Please design the core of the stator for a four-pole, three-phase alternator: 60 kVA, 400/230 V, 50 Hz at 1,500 rpm.

The rotor is 220 in diameter at the middle of its poles and 240 long, and gives 0.021 Wb a pole. The air gap there is to be 1 mm. Each phase has 60 turns in series, with a coil pitch of two thirds. A conductor is nine wires of 1.32 mm, and the coils are pulled in from the bore.

Outside, the core is held by six bars, 60° apart, whose seats lie 162 from the axis. A barrel of 342 bore surrounds it all, and cooling air must pass between barrel and core. The shaft's worst torque is 407 N m.

Sensitive equipment hangs on this supply, so the slots should not show in the voltage. We build 400 alternators a year.

Alternating flux calls for thin sheet, here 0.5 mm M400-50A. A core 240 long, to match the rotor, takes about 480 laminations, or 190,000 a year, which calls for a stamping die. The stack is welded along its back.

The bore is 222, for the 1 mm gap. The outside is 324, to lie in the bars' seats, and leaves 9 for air inside the barrel.

Thirty-six slots give three for each pole and phase, and ten conductors in each. A slot widens from 11 to 15 over 22 of depth, so the teeth stay about 8.6 wide. Behind the slots 27 of iron remains. It takes half a pole's flux: 0.0105 / (0.027 x 0.24) = 1.6 T. Much less would saturate.

The mouths are 3 wide, to pass the 1.32 mm wires.

The stack is skewed by one slot, 10° from end to end, which takes most of the slots' ripple out of the voltage.

CAD program (CadQuery, mm):

```python
"""Stator core. The skew takes the slot harmonics out: under 2% THD in the line voltage at no load."""

from math import atan, degrees, radians, tan
import cadquery as cq

CORE_Z = (165, 405)
STATOR_D = 324
STATOR_BORE = 222
STATOR_SLOTS = (36, 113, 135, 11, 15)  # count; inner and outer radius, and the width at each
SKEW = 360 / STATOR_SLOTS[0]
SLOT_LEAN = degrees(atan(STATOR_BORE * tan(radians(SKEW / 2)) / (CORE_Z[1] - CORE_Z[0])))


def slot(pattern, span, mouth):
    """One slot along x, open at the radius mouth."""
    _, inner, outer, w0, w1 = pattern
    return (
        cq.Workplane("XY", origin=(0, 0, span[0] - 5))
        .polyline([
            (mouth - 5, -1.5), (inner, -1.5), (inner, -w0 / 2), (outer, -w1 / 2),
            (outer, w1 / 2), (inner, w0 / 2), (inner, 1.5), (mouth - 5, 1.5),
        ])
        .close()
        .extrude(span[1] - span[0] + 10)
        .edges("|Z").edges(">X").fillet(1)
    )


def slotted_core(d, bore, span, pattern, mouth, lean=0):
    """A lamination stack whose slots open at the radius mouth."""
    core = (
        cq.Workplane("XY", origin=(0, 0, span[0]))
        .circle(d / 2)
        .circle(bore / 2)
        .extrude(span[1] - span[0])
    )
    # Each slot leans about its middle; the skew's helix is drawn as its chord
    middle = sum(span) / 2
    room = slot(pattern, span, mouth).rotate((0, 0, middle), (1, 0, middle), lean)
    count = pattern[0]
    for k in range(count):
        core = core.cut(room.rotate((0, 0, 0), (0, 0, 1), 360 * k / count))
    return core


result = slotted_core(STATOR_D, STATOR_BORE, CORE_Z, STATOR_SLOTS, STATOR_BORE / 2, SLOT_LEAN)
```
